- Closes the charging and data openings on the underside of a belt-worn housing, against sweat and rain.
- Datum: middle of the rear edge of the well's floor; x sideways, y toward the wearer.
- The well is 56 mm wide with 2 mm corners. The housing's surface lies about 3.4 mm above the floor at y = 0 and 0.15 mm at y = 11.7, where the well runs out, open toward the wearer; the cover should end flush with it. The belt's soft edge stands beyond, at y = 15.4, and reaches 14.5 mm out from the floor.
- The floor is 1.8 mm thick. Openings: 7 mm round at (−11, 6.1); 13 x 8 mm with 1 mm corners at (11, 4.9); 2.2 mm round at (−23, 5.7), free for holding the cover captive.
- The sockets start 2.4 mm behind the floor's face. Behind the small hole 10 mm is free.
- Opened daily with a fingernail, by people who lose loose parts.
- 500 a year.

Daily opening and a captive cover call for something soft, so I mould it in TPU. The plate is 55.7 x 11.6 mm, which leaves 0.15 mm at each end of the well, and its top follows the housing's surface, down to 0.1 mm at the edge toward the wearer.

Two plugs close the openings. They are 0.1 mm oversize all round and only 1.8 mm long, so they stop short of the sockets. I make them hollow with a 0.8 mm wall: a solid plug would hardly give, and would be hard to pull out. A 0.4 mm chamfer starts them in their holes.

A 1.8 mm stalk goes through the small hole and ends in a 3 mm barb. The barb sits 6 mm behind the floor, so the cover lifts by that much without coming off. It is soft enough to be pushed through the 2.2 mm hole. At the other end a notch with 1 mm of room under its lip takes the fingernail.

A lift of 4 mm would be too little to swing the cover aside level: the plugs' ends would then be 2.2 mm above the floor, 1.1 mm short of the well's rear edge, and the belt bars the other way. With 6 mm the plugs clear the housing, which rises to 3.6 mm above the floor, by 0.6 mm, and the barb's tip, 8 mm behind the floor, still has room. A straight 1.8 mm stalk would leave a gap of 0.2 mm all round in the small hole, where sweat could get in, so its first 1.8 mm taper from 2.4 mm at the plate to 1.8 mm. This root closes the hole's mouth over 0.6 mm, squeezed by 0.1 mm all round at most, and comes free at the first pull; a straight root of 2.4 mm would be a solid plug, and hard to pull out.

CAD program (build123d, mm):

```python
"""Port cover. The brief's datum lies at (0, 40.3, 35.4) here; x points to the wearer's left and z out of the well."""

import math
from functools import cache
from build123d import *

SLIDE_ANGLE = 32
WALL = 1.8
COVER_WALL = 1.3
COVER_GAP = 0.1
DRAFT = 1.5
UNDER = COVER_WALL + COVER_GAP  # a black shell lies so far under its silver cover
SLOPE = math.tan(math.radians(SLIDE_ANGLE))
HOUSING_REACH = 132
HOUSING = {
    "out": [(0, 1, 0), (54, 1, 24), (140, 1 + 86 * SLOPE, 0)],
    "seam": [(0, 34, 0), (66, 34, 28), (140, 34 + 74 * SLOPE, 0)],
    "in": [(0, 55, 0), (78, 55, 16), (140, 55 + 62 * SLOPE, 0)],
    "top": [(0, -36, 0), (50, -36, 20), (92, -31.5, 8), (140, -31.5, 0)],
    "bottom": [(0, 39, 0), (48, 39, 13), (89, 22.5, 11), (140, 22.5, 0)],
}
HOUSINGS = {"in": HOUSING, "out": {**HOUSING, "bottom": [(x, z + UNDER, blend) for x, z, blend in HOUSING["bottom"]]}}
HOUSING_FULL = {"out": (2.5, 3.1), "in": (6, 7)}  # how square each half is, top and bottom


def along(track, place):
    """A track's value: straight runs, blended at the corners."""
    slopes = [(b[1] - a[1]) / (b[0] - a[0]) for a, b in zip(track, track[1:])]
    value = track[0][1] + slopes[0] * (place - track[0][0])
    for (corner, _, blend), before, after in zip(track[1:], slopes, slopes[1:]):
        past = place - corner
        value += (after - before) * (past if past > blend else max(past + blend, 0) ** 2 / (4 * blend))
    return value


def row(tracks, place, inset):
    """The section at one place, drawn in by inset."""
    def moved(name, by):
        slope = (along(tracks[name], place + 2) - along(tracks[name], place - 2)) / 4
        return along(tracks[name], place) + by * math.hypot(1, slope)
    inward = inset * math.copysign(1, tracks["in"][0][1] - tracks["out"][0][1])
    return {"out": moved("out", inward), "seam": moved("seam", 0), "in": moved("in", -inward), "top": moved("top", inset), "bottom": moved("bottom", -inset)}


def half_section(point, size, half, full, past):
    """One half of a section, leaning in from the seam by the draft; it runs on past the seam if asked."""
    depth, middle = size[half] - size["seam"], (size["top"] + size["bottom"]) / 2
    seam, poles = size["seam"] - past * math.copysign(1, depth), []
    for rim, power in zip((size["top"], size["bottom"]), full):
        waist = 2 ** (-1 / power)
        near = 1.4 * waist - 0.69
        corner = (6 * waist - 1 - near) / 4
        lean = min(math.tan(math.radians(DRAFT)) * abs(depth / (rim - middle)), 0.1)
        quarter = [(size["seam"] + u * depth, middle + (rim - middle) * v * (1 - lean * u)) for u, v in ((near, 1), (corner, corner), (1, near))]
        poles.append([(seam, rim), *quarter])
    poles = [point(*p) for p in (*poles[0], (size[half], middle), *poles[1][::-1])]
    return Wire([Edge.make_bspline(poles, [0] * 4 + [1, 2, 3, 4, 5] + [6] * 4, 3), Edge.make_line(poles[-1], poles[0])])


@cache
def housing_skin(half, inset=0, past=0, reach=HOUSING_REACH):
    """The rear ("out") or front ("in") half of the lumbar housing as a solid."""
    places = [reach * k / 22 for k in range(-22, 23)]
    return Solid.make_loft([half_section(lambda y, z: Vector(x, y, z), row(HOUSINGS[half], abs(x), inset), half, HOUSING_FULL[half], past) for x in places])


def slab(x, y, z):
    """A block between three pairs of limits."""
    return Solid.make_box(x[1] - x[0], y[1] - y[0], z[1] - z[0], Plane((x[0], y[0], z[0])))


def turned(profile):
    """A solid of revolution about z from (radius, height) corners."""
    return Solid.revolve(Face(Wire.make_polygon([(r, 0, z) for r, z in profile])), 360, Axis.Z)


PORT_HALF, PORT_Y, PORT_FLOOR = 28, (40.3, 52), 35.4
PORT_SQUEEZE, PORT_PLUG_WALL, NAIL_NOTCH, NAIL_LIP = 0.1, 0.8, (1.5, 7), (2.5, 1)  # the lip's reach and the room under it
ANCHOR_AT = (-23, 46)
ANCHOR_STALK = 1.8
ANCHOR_ROOT = 2.4  # at the plate; it tapers to the stalk and shuts the mouth of the 2.2 hole
ANCHOR_BARB = 3
ANCHOR_LIFT = 6  # the plugs then pass over the housing as the cover swings aside
CHARGE_AT, CHARGE_HOLE, USB_AT, USB_HOLE = (-11, 46.4), 7, (11, 45.2), (13, 8)  # it passes a Type-C plug's body of 12.35 x 6.5


def port_openings(grow=0):
    with BuildSketch() as openings:
        with Locations(CHARGE_AT):
            Circle(CHARGE_HOLE / 2 + grow)
        with Locations(USB_AT):
            RectangleRounded(USB_HOLE[0] + 2 * grow, USB_HOLE[1] + 2 * grow, 1 + grow)
    return openings.sketch


def nail_room():
    """Under the lip at the cover's free end."""
    y = USB_AT[1]
    return slab((PORT_HALF - NAIL_NOTCH[0] - NAIL_LIP[0], PORT_HALF + 1), (y - NAIL_NOTCH[1] / 2, y + NAIL_NOTCH[1] / 2), (PORT_FLOOR - 1, PORT_FLOOR + NAIL_LIP[1]))


@cache
def make_port_cover():
    barb = PORT_FLOOR - WALL - ANCHOR_LIFT
    with BuildPart() as plugs:
        with BuildSketch(Plane.XY.offset(PORT_FLOOR)):
            add(port_openings(PORT_SQUEEZE))
        extrude(amount=-WALL)
        chamfer(plugs.edges().group_by(Axis.Z)[0], 0.4)
        with BuildSketch(Plane.XY.offset(PORT_FLOOR)):
            add(port_openings(PORT_SQUEEZE - PORT_PLUG_WALL))
        extrude(amount=-WALL, mode=Mode.SUBTRACT)
    with BuildPart() as cover:
        with BuildSketch(Plane.XY.offset(PORT_FLOOR)):
            with Locations((0, sum(PORT_Y) / 2 + 0.1)):
                RectangleRounded(2 * PORT_HALF - 0.3, PORT_Y[1] - PORT_Y[0] - 0.1, 2)
            with Locations((PORT_HALF, USB_AT[1])):
                RectangleRounded(2 * NAIL_NOTCH[0] + 0.3, NAIL_NOTCH[1] - 1, 1, mode=Mode.SUBTRACT)
        extrude(amount=6, taper=1)
        add(housing_skin("in"), mode=Mode.INTERSECT)
        add(nail_room(), mode=Mode.SUBTRACT)
        add(plugs.part)
        add(Pos(ANCHOR_AT) * turned([(0, PORT_FLOOR), (ANCHOR_ROOT / 2, PORT_FLOOR), (ANCHOR_STALK / 2, PORT_FLOOR - WALL), (ANCHOR_STALK / 2, barb), (ANCHOR_BARB / 2, barb), (ANCHOR_BARB / 2, barb - 0.4), (ANCHOR_STALK / 3, barb - 2), (0, barb - 2)]))
    return cover.part


result = make_port_cover()
```
